- Turntable in a measuring head. It brings one of four mirror modules into a light beam, and lab staff must be able to swap the modules without tools.
- Datum: its upright turning axis, at the top of the head's base plate.
- The beam passes upright, 40 mm from the axis and 10 mm wide.
- Each module has a flat base with square corners. From the beam it reaches 10 mm inward, 12 mm outward, 10 mm to one side and 23 mm to the other, which is anticlockwise seen from above. The base must lie 5.5 mm up.
- The motor's hub has a 12.04 mm spigot.
- A sensor looks down at a radius of 41.5 mm, its tip 29 mm up. Once a turn it must find a 6 x 26 mm pin.
- A fixed optics block begins 65 mm from the axis.
- Volume: 200 a year.

Modules that are changed by hand must find their place by themselves. Each gets a pocket 1.5 mm deep, with 0.1 mm of play at its inner wall and both sides, and open outward. One M3 thread per pocket takes a thumb screw, set 17 mm from the beam, where it blocks no light.

The farthest module corner is √(52² + 23²) = 57 mm from the axis. A 116 mm disc carries it and still clears the optics block by 7 mm. At 6 mm thickness, 4.5 mm remain under the modules for the thread, and the disc runs 1 mm above the base plate.

It is milled from 6061. The 8 mm cutter would leave rounded inner corners that a square module can't enter, so 9 mm reliefs clear them. The hub's bore and the single pin's seat are reamed for press fits and masked; the rest is anodised black, since it turns in the light path.

The model, in build123d:

```python
"""Changer disc. Its origin is on the turning axis at the disc's underside, 1 mm above the top of the base plate."""

import math
from build123d import *

PIN_SEAT = 5.98
BEAM_Y = -120
EMIT_X = -23
CHANGER_R = 40
DISC_D = 116
DISC_LOW = 261
DISC_T = 6
SEAT_Z = 265.5
MODULES = 4
MODULE_BOLT = 17
DOWN_PORT = 10
CHANGER, CHANGER_SENSOR, INDEX_ANGLE = (EMIT_X - CHANGER_R, BEAM_Y), (-52, -160), 55
UP = (Align.CENTER, Align.CENTER, Align.MIN)
WAYS = {"+z": (0, 0, 0), "-z": (180, 0, 0), "+x": (0, 90, 0), "-x": (0, -90, 0), "+y": (-90, 0, 0), "-y": (90, 0, 0)}


def at(x, y, z, way="+z", turn=0):
    """A place whose z axis points that way."""
    return Location((x, y, z), WAYS[way]) * Rot(0, 0, turn)


def on(z, points, way="+z"):
    return [at(x, y, z, way) for x, y in points]


def polar(x, y, r, angle):
    return x + r * math.cos(math.radians(angle)), y + r * math.sin(math.radians(angle))


def slab(x0, x1, y0, y1, z0, z1, r=0):
    """A block between limits, its upright edges rounded by r."""
    with BuildPart() as block:
        with BuildSketch(Plane.XY.offset(z0)), Locations(((x0 + x1) / 2, (y0 + y1) / 2)):
            RectangleRounded(abs(x1 - x0), y1 - y0, r) if r else Rectangle(abs(x1 - x0), y1 - y0)
        extrude(amount=z1 - z0)
    return block.part


def rods(places, d, length):
    """Cylinders that run in from each place, against its z axis."""
    return [place * Solid.make_cylinder(d / 2, length, Plane.XY.offset(-length)) for place in places]


def cut(*tools):
    for tool in tools:
        add(tool, mode=Mode.SUBTRACT)


def make_ring(outer, bore, height):
    with BuildPart() as ring:
        Cylinder(outer / 2, height, align=UP)
        Hole(bore / 2)
    return ring.part


def spread(places, z, points, way="+z"):
    """The same points on each of several places."""
    return [place * point for place in places for point in on(z, points, way)]


MODULE_SEATS = [Rot(0, 0, 360 / MODULES * k) * Pos(CHANGER_R, 0, SEAT_Z - DISC_LOW) for k in range(MODULES)]
INDEX_PIN = polar(0, 0, math.dist(CHANGER, CHANGER_SENSOR), INDEX_ANGLE)  # passes under the sensor once a turn

with BuildPart() as disc:
    add(make_ring(DISC_D, 12, DISC_T))
    cut([seat * slab(-10.1, 30, -10.1, 23.1, 0, DISC_T) for seat in MODULE_SEATS], rods(spread(MODULE_SEATS, 2, [(-7.2, -7.2), (-7.2, 20.2)]), 9, 2))
    cut(rods(MODULE_SEATS, DOWN_PORT, DISC_T), rods(spread(MODULE_SEATS, 0, [(0, MODULE_BOLT)]), 3, DISC_T), rods(on(DISC_T, [INDEX_PIN]), PIN_SEAT, DISC_T))

result = disc.part
```
